The camera of a small drone tilts from 35° up to 125° down between two cheeks, and its housing splits across the middle; this is the front half, 30,000 a year. From the point where tilt axis and lens axis cross, with x along the tilt axis and y aft, the cheeks stand at x ±12.2 and a crossbar at y 11, and the half closes on the rear one at y = 0 with two 1.4 mm thread-forming screws at (x 6, z -4.3) and (-6, 4.3) that reach y -3.4. It clasps a motor's rotor, which is glued in, 12 mm across from x 7.7 to 11.7 with a flat 5.6 mm ahead of the axis; the motor's fixed flange, round and just as wide, begins at x 11.9. It also clasps a bearing of 6 x 2.5 mm from x -11.2 to -8.7; the lens barrel is 6.5 mm across as far as y -5.2 and 5 mm as far as y -6.3, and stray light must be kept off it.

Whatever sticks out in front sweeps past the crossbar when the camera looks down and back, so I keep everything within 11 mm of the tilt axis. I make a half drum of 8 mm radius and 23.8 mm length, which leaves 0.3 mm at each cheek. The motor's flange fills that gap, though: the drum's end is level with it, and a flat that ran to the end of the seat would clear it by only 0.1 mm, so the two could rub. So I open the seat to 12.6 mm across, flat and all, from x 11.5 outward, which leaves 0.4 mm before the flange and 0.3 mm round it. The rear half's seat needs the same mouth, 12.6 mm across from x 11.5, which I ask of its designer. On the drum sits a bezel, 15.4 mm wide and about 12 mm high, that ends at y -8.9. Its upper and lower edges swing at 10.7 mm, and at 125° down about 1.1 mm remains to the crossbar.

The split runs through the tilt axis, so rotor and bearing lie in half-round seats and the rear half closes over them. The seat's flat keys the rotor.

Black PC-ABS, injection moulded, holds these seats well if the walls are about 1 mm, as the drum's skin is. Left solid, the half would be about 4 mm thick round the bearing, nearly 3 mm round the lens and 2 mm round the rotor, and there it would sink and pull the seats out of round. So I core these places from the split side into walls and ribs of about 1 mm that end on the seats, and up to about 1.6 mm where they meet. Two ribs and the edges of two walls carry the bearing, two half rings carry the rotor, and a collar holds the lens barrel. Between the screw bosses and the drum's end walls there would be slits 0.1 to 0.5 mm wide; I fill them, as steel that thin would break. The bosses stay up to about 3 mm thick below their pilots and toward the end walls, because a longer pin of 1.1 mm could bend. The first mouldings must show whether they sink there and pull at the seats. In front of the lens the hood narrows in five tapered steps from 10 to 5.1 mm, which break up light from the side. The screw pilots are 1.1 mm across and 4.2 mm deep.

CAD program (build123d, mm):

```python
"""Camera front."""

from functools import cache
from math import hypot, radians, tan
from build123d import *

CUT = Mode.SUBTRACT
DRAFT = 1.0
SIDES = (1, -1)  # port, starboard
SMALL_PILOT = 1.1
SMALL_BOSS = 3.0
DRUM_R, DRUM_HALF = 8, 11.9
BEZEL_D, BEZEL_HIGH, BEZEL_FRONT, BEZEL_BLEND = 15.4, 11.8, 8.9, 0.7
HOOD_D = 10
LENS_D = 5
HOOD_STEPS = 5
CAMERA_SCREWS = [(s * 6, s * 4.3) for s in SIDES]
BARREL_D = 6.5
BARREL_FRONT = 5.2
IDLER_D = 6
IDLER_WIDE = 2.5
IDLER_X = -11.2
GM_D = 12
GM_LONG = 5.8
GM_FLAT = 5.6
PITCH_SEAT_X = 13.5


def slope(angle):
    return tan(radians(angle))


def oblong(wide, long, r, z=0, x=0, y=0):
    """A rectangle with round corners, lying at height z."""
    frame = Wire.make_rect(wide, long)
    return (frame.fillet_2d(r, frame.vertices()) if r > 0 else frame).moved(Location((x, y, z)))


def post(d, z0, z1, draft=DRAFT, mode=Mode.ADD):
    """A round boss or cored hole at each active location: d across at z0, narrowing toward z1."""
    high, base = abs(z1 - z0), Plane((0, 0, z0), z_dir=(0, 0, z1 - z0))
    add(Solid.make_cone(d / 2, d / 2 - high * slope(draft), high, base) if draft else Solid.make_cylinder(d / 2, high, base), mode=mode)


def pad(wide, long, z0, z1, r=0.0, draft=DRAFT, mode=Mode.ADD):
    """A rib, pad or pocket at each active location: wide by long at z0, narrowing toward z1."""
    less = abs(z1 - z0) * slope(draft)
    add(Solid.make_loft([oblong(wide, long, r, z0), oblong(wide - 2 * less, long - 2 * less, r and r - less, z1)], ruled=True), mode=mode)


ALONG_X, ALONG_Y = Rot(0, 90, 0), Rot(-90, 0, 0)  # a post's z becomes x, or y


def drum_half(way):
    """Half of the camera's drum, toward -Y or +Y."""
    with BuildPart() as half:
        with Locations(ALONG_X):
            post(2 * DRUM_R, -DRUM_HALF - 1, DRUM_HALF + 1, 0)
        with Locations(ALONG_Y):
            pad(2 * DRUM_HALF, 20, 0, way * 9, mode=Mode.INTERSECT)
    return half.part


def drum_seats():
    """Seats that the drum's halves close round: the pitch motor's rotor and the idle bearing.."""
    with BuildPart() as seats:
        with Locations(ALONG_X):
            post(GM_D + 0.06, PITCH_SEAT_X - GM_LONG, DRUM_HALF + 1, 0)
        with Locations((0, -GM_FLAT - 1.03, 0)):
            Box(40, 2, 20, mode=CUT)
        with Locations(ALONG_X):
            post(GM_D + 0.6, DRUM_HALF - 0.4, DRUM_HALF + 1, 0)  # clear of the motor's fixed flange
            post(IDLER_D, IDLER_X, IDLER_X + IDLER_WIDE, 0)
            post(IDLER_D - 1.2, -DRUM_HALF - 1, -7.8, 0)
    return seats.part


def drum_room(way):
    with BuildPart() as room:
        with Locations(ALONG_X):
            post(2 * DRUM_R - 2, -9, 9, 0)
        with Locations(Pos(-0.1, 0, 0) * ALONG_Y):
            pad(15.8, 20, -0.5 * way, 9 * way, mode=Mode.INTERSECT)
    return room.part


def bezel_room():
    """The hollow behind the bezel's face."""
    with BuildPart() as room:
        with Locations(ALONG_Y):
            post(BEZEL_D - 1.8, -4, -7.2)
            pad(BEZEL_D, BEZEL_HIGH - 1.8, -3, -8, mode=Mode.INTERSECT)
    return room.part


def seat_cores():
    """Pockets round the bearing and the rotor, which leave a skin, walls and ribs of about 1 mm."""
    with BuildPart() as cores:
        with Locations(ALONG_Y):
            with Locations((IDLER_X + IDLER_WIDE / 2, 0), (PITCH_SEAT_X - GM_LONG + 2, 0)):
                pad(1.9, 20, 0.5, -9)
        with Locations(ALONG_X):
            post(2 * DRUM_R - 2, -DRUM_HALF, DRUM_HALF, 0, Mode.INTERSECT)
        with Locations(ALONG_Y):
            with Locations(*[(IDLER_X + IDLER_WIDE / 2, s * 2) for s in SIDES]):
                pad(3, 0.8, 1, -9, draft=-0.5, mode=CUT)  # ribs that end on the bearing's seat
    return cores.part


@cache
def make_camera_front():
    with BuildPart() as front:
        add(drum_half(-1))
        with BuildSketch(Plane.XZ.offset(1)) as bezel:
            Circle(BEZEL_D / 2 + 0.1)
            Rectangle(BEZEL_D + 1, BEZEL_HIGH + 0.2, mode=Mode.INTERSECT)
            fillet(bezel.vertices(), 1.2)
        extrude(amount=BEZEL_FRONT - 1, taper=DRAFT)
        fillet([e for e in front.edges() if abs(e.center().X) < DRUM_HALF - 1 and abs(hypot(e.center().Y, e.center().Z) - DRUM_R) < 0.01 and e.center().Y < -1], BEZEL_BLEND)
        with BuildSketch(Plane.XZ.offset(BEZEL_FRONT)) as face:
            Circle(BEZEL_D / 2 - 0.8)
            Rectangle(BEZEL_D, BEZEL_HIGH - 1.5, mode=Mode.INTERSECT)
            fillet(face.vertices(), 0.6)
        extrude(amount=-0.4, mode=CUT)
        with BuildPart(mode=CUT):
            add(drum_room(-1))
            add(bezel_room())
            add(seat_cores())
            # Left standing in the hollow: the lens's collar and hood, and the screw bosses
            with Locations(ALONG_Y):
                post(BARREL_D + 1.7, -4.3, -9, -DRAFT, CUT)
                post(8, -6.2, -7.5, -50, CUT)  # follows the hood's steps
                with Locations(*CAMERA_SCREWS):
                    post(SMALL_BOSS, 1, -9, -DRAFT, CUT)
                with Locations(*[(1.2 * x, y) for x, y in CAMERA_SCREWS]):
                    pad(2.4, SMALL_BOSS - 0.4, 1, -9, draft=-DRAFT, mode=CUT)  # joins each boss to the end wall, without a slit
        with Locations(ALONG_Y):
            for k in range(HOOD_STEPS):  # the stepped lens hood
                post(HOOD_D - k * (HOOD_D - LENS_D) / HOOD_STEPS, -BEZEL_FRONT, 0.8 + 0.45 * k - BEZEL_FRONT, 10, CUT)
            post(LENS_D + 0.1, -BEZEL_FRONT, 0, 0, CUT)
            post(BARREL_D + 0.1, -BARREL_FRONT, 0, 0, CUT)
        with Locations(ALONG_Y):
            with Locations(*CAMERA_SCREWS):
                post(SMALL_PILOT, 0, -4.2, 0.5, CUT)
        add(drum_seats(), mode=CUT)
    return front.part


result = make_camera_front()
```
